On our plate camera a knob on top of the right-hand post raises the lens panel by 12 mm. You are designing the spindle between knob and nut.

Measure down from the post's top. A 3.5 mm reamed bearing runs to 10.1 mm; below it the post is open in a channel 4.6 mm wide. The nut in that channel is 4.5 mm across with an M3 × 0.5 thread. Its centre is 27.5 mm down at the lowest setting. Other parts come up to 36 mm. The knob stands on the post, has a 3.2 mm bore, and offers a screw-head seat 10.3 mm above the post.

The panel must stay where it is set and must not lift the spindle out. Users will force the knob against the bottom stop with 0.12 N m, and the panel hangs about 4 mm to one side of the nut. 1,000 a year.

The off-centre nut bends the spindle when the knob is forced. I estimate up to 400 MPa, still to be tested, so it is cold-drawn C45 steel, blackened, rather than a softer one. Drawn bar yields above 500 MPa; normalised C45 yields at about 340 MPa and could stay bent.

The M3 thread starts 30.5 mm down and ends at a relief 12.95 mm down, which covers the nut over its whole 12 mm. Its lead angle is about 3.4°, well under the friction angle, so the panel can't turn the screw and sink.

A collar, 4 mm across and 1.6 long, sits 0.25 mm under the bearing and keeps the spindle from rising. It fits the 4.6 mm channel but not the 3.5 mm bearing, so the spindle goes in from below and the knob on from above. For that reason the knurled end, 3.25 mm, is thinner than the 3.45 mm journal. It grips the knob's 3.2 mm bore, and an M2 thread in its top takes a retaining screw.

It is turned in two chuckings.

The model, in CadQuery:

```python
"""Rise screw."""

import cadquery as cq

POST_TOPS = (90.5, 74.5)
SLOT_TOP = 80.4
NUT_Y = 63
RISE_KNOB_H = 11.5
PITCH = {2: 0.4}


def turned(*points, z=0):
    """Revolves (radius, z) points about z."""
    return cq.Workplane("XZ", origin=(0, 0, z)).polyline(points).close().revolve(360, (0, 0, 0), (0, 1, 0))


def tapped(z, size, tap_depth):
    """A tapped hole down from z, with its drill point."""
    r = round(size - PITCH[size], 2) / 2
    depth = tap_depth + 1.6 * PITCH[size]
    return turned((0, 0), (size / 2, 0), (size / 2, -tap_depth), (r, -tap_depth), (r, -depth), (0, -depth - 0.6 * r), z=z)


SPINDLE_D, SPINDLE_TIP, KNOB_SEAT = 3.45, NUT_Y - 3 - POST_TOPS[0], RISE_KNOB_H - 1.2
COLLAR_Z, RISE_BORE = SLOT_TOP - POST_TOPS[0] - 0.25, 3.2

# origin at the top of the post
collar, r, knurl = COLLAR_Z, SPINDLE_D / 2, RISE_BORE / 2 + 0.025
screw = turned(
    (0, SPINDLE_TIP), (1.1, SPINDLE_TIP), (1.5, SPINDLE_TIP + 0.4), (1.5, collar - 2.6),
    (1.15, collar - 2.6), (1.15, collar - 1.6), (2, collar - 1.6), (2, collar),
    (r, collar), (r, -0.4), (knurl, 0.05), (knurl, KNOB_SEAT), (0, KNOB_SEAT),
).cut(tapped(KNOB_SEAT, 2, 4.7))

result = screw
```
